This hollow part carries a joint motor's magnets and drives a strain-wave gear, at up to 3,000 rpm and 1.7 N m. Put z = 0 at the rear face of the front bearing, with the gear toward +z.

Two 6802 bearings, 15 mm bore, sit at z = 0 to 5 and -22 to -17 mm. A lip seal stands at 5.5 to 8.5, and its lip runs on a 15 mm journal at 7.5 to 8.1. The gear's hub, 14.5 mm bore with flats 13.5 mm apart, starts at 9; the tube's seal stands inside it from 13.1, so the shaft must end before that. The magnets' hub, 17 mm bore, lies from -15 to -0.5 and needs a stop at its rear. From -23 a brake's keyed plates slide on, with a 14.6 mm bore and flats 13.6 mm apart. Between them a wheel with a 14.5 mm bore slips round on the shaft when it stops a moving arm. An encoder ring threaded 14.5 × 0.5 mm screws on over -29.6 to -32. A 10 mm tube turns slowly in the middle. The gear thrusts 120 N both ways. 2,000 a year.

I start from the tube in the middle: an 11.5 mm bore leaves 0.75 mm of air around it. Outside, the bearings fix 15 mm, so the wall is thin and I choose tempered 42CrMo4. The shaft is turned, flatted, ground where bearings and seal run, and blackened.

The diameters step down from the middle toward both ends, so parts go on from both ends, and only the front bearing has to cross another close seat, the seal's journal. The magnets sit on 16.96 mm, against a 19 mm collar at their rear, and must be bonded on, since this slip fit can't pass the motor's torque. The ends of that seat are also the bearings' shoulders, about 1 mm high. The front one takes the gear's thrust forward, and the front bearing's press fit takes it backward. The journals are 15.01 mm for a light press.

Both ends are 14.46 mm round with flats 13.3 mm apart. The round centres each hub and the flats only drive. They leave 0.3 mm of room at the brake and 0.2 mm at the gear. At the gear, retaining compound must fill the seat, for nothing else keeps the hub from sliding off forward: 120 N over about 120 mm² of round is 1 MPa, which it holds easily. The wall is thinnest at the flats, 0.9 mm, and 1.7 N m shears it at about 8 MPa. The end of the rear seat takes the encoder ring's thread.

CAD program (build123d, mm):

```python
"""Rotor shaft 70. Drawn in its joint module's frame: the brief's z = 0, the rear face of the front bearing, is z = -29.5 here."""

import math
from types import SimpleNamespace as Sizes
from build123d import *

SEAM = 0.5
FIT = 0.02  # comes off the radius of every pilot
RING_WIDTH = 5
KEY_ANGLE = 75


def module(**sizes):
    """A joint module's sizes and the stations along its axis: z = 0 is the end of the shell that holds it, +z its output."""
    m = Sizes(**sizes)
    m.r, m.name = m.d / 2, str(m.d)
    m.front = m.lap + 7
    m.fixed_row = -m.lap - RING_WIDTH / 2
    m.moving_row = SEAM - m.fixed_row
    m.row = [side * a for side in (1, -1) for a in ((30, 60, 75, 105, 120, 150) if m.screws == 8 else (30, 90, 150)) if side * a != KEY_ANGLE]
    m.z_gear = -m.roller / 2
    m.z_spline = m.z_gear - m.gear
    m.z_motor = m.z_spline - m.spline
    m.z_ball = m.z_motor - m.floor
    m.z_seal = m.z_ball + 0.5
    m.z_hub = max(m.z_motor, m.z_seal + SEAL_W + 0.5)
    m.z_shoulder = m.z_ball - m.ball_w
    m.z_rear = m.z_shoulder - m.span
    m.z_stack = m.z_shoulder + m.overhang  # the motor is longer than the span between its bearings, and reaches over their hubs
    m.z_cap = m.z_rear - m.ball_w - 2
    m.z_board = m.z_cap - PILLAR
    return m


PILLAR = 13
SHAFT_BORE, JOURNAL, ROTOR_SEAT, ROTOR_COLLAR, LEAD_IN = 11.5, 15, 17, 19, 0.7
HUB_SEAT = 14.5
HUB_FLATS = 13.5
HUB_LENGTH = 3.8
FLATS_PLAY = 0.2  # comes off the shaft's width; the round seat centres the wave generator, and retaining compound fills the room at its flats
SEAL_W = 3
JOURNAL_OVER = 0.01
FLATS_Z = 1
TAIL_Z = -8
STRONG_DISC = Sizes(piece="Disc spring", thick=0.45, free=1.05, newtons=215)
LARGE = module(d=70, shell=41, lap=4.5, ratio=100, screws=8, roller=8, race=52, gear=10, spline=8, pitch=50.8, pilot=55, floor=2.5,
               bolt=3, bolt_length=28, bolt_circle=63, hub_screw=4, hub_circle=44, cup_screw=4, cup_circle=25, cup_pin=3, row_pin=(4, 10), spline_pin=(4, 12),
               stator=60, air_gap=43, stack=18, span=17, overhang=0, ball="6802", ball_d=24, ball_w=5, board="large", board_r=28.5, pillar=(24, 60), lead_r=23.5,
               pin_brake=True, disc=STRONG_DISC, size=20, watts=264, torque=0.9, rated=60, peak=120, speed=180)


def chamfered(outline):
    """An outline (r, z) whose corners with a third number are chamfered by it."""
    out = []
    for before, corner, after in zip(outline[-1:] + outline, outline, outline[1:] + outline[:1]):
        for other in (before, after) if len(corner) > 2 else ():
            out.append(tuple(c + (o - c) * corner[2] / math.dist(corner[:2], other[:2]) for c, o in zip(corner[:2], other)))
        if len(corner) == 2:
            out.append(corner)
    return out


def turned(outline):
    with BuildPart() as part:
        with BuildSketch(Plane.XZ):
            Polygon(*chamfered(outline), align=None)
        revolve(axis=Axis.Z)
    return part.part


def shaft_seats(m):
    """The two flatted hub seats: the wave generator's, and the brake's, which ends in a thread for the motor encoder's ring."""
    return (m.z_hub, m.z_hub + HUB_LENGTH), (m.z_cap + TAIL_Z, m.z_cap + FLATS_Z)


def rotor_shaft_outline(m):
    (front, nose), (tail, rear) = shaft_seats(m)
    hub, journal, seat, shoulder = HUB_SEAT / 2 - FIT, (JOURNAL + JOURNAL_OVER) / 2, ROTOR_SEAT / 2 - FIT, m.z_shoulder
    collar = [(seat, m.z_rear + 0.5), (ROTOR_COLLAR / 2, m.z_rear + 0.5), (ROTOR_COLLAR / 2, m.z_rear + 2), (seat, m.z_rear + 2)]
    return [(SHAFT_BORE / 2, tail), (hub, tail, 0.3), (hub, rear), (journal, rear + LEAD_IN), (journal, m.z_rear), (seat, m.z_rear), *collar, (seat, shoulder, 0.3), (journal, shoulder),
            (journal, front - LEAD_IN), (hub, front), (hub, nose, 0.3), (SHAFT_BORE / 2, nose)]


m = LARGE

with BuildPart() as part:
    add(turned(rotor_shaft_outline(m)))
    for z0, z1 in shaft_seats(m):
        with Locations(*[(side * ((HUB_FLATS - FLATS_PLAY) / 2 + 1), 0, (z0 + z1) / 2) for side in (1, -1)]):
            Box(2, HUB_SEAT, z1 - z0, mode=Mode.SUBTRACT)

result = part.part
```
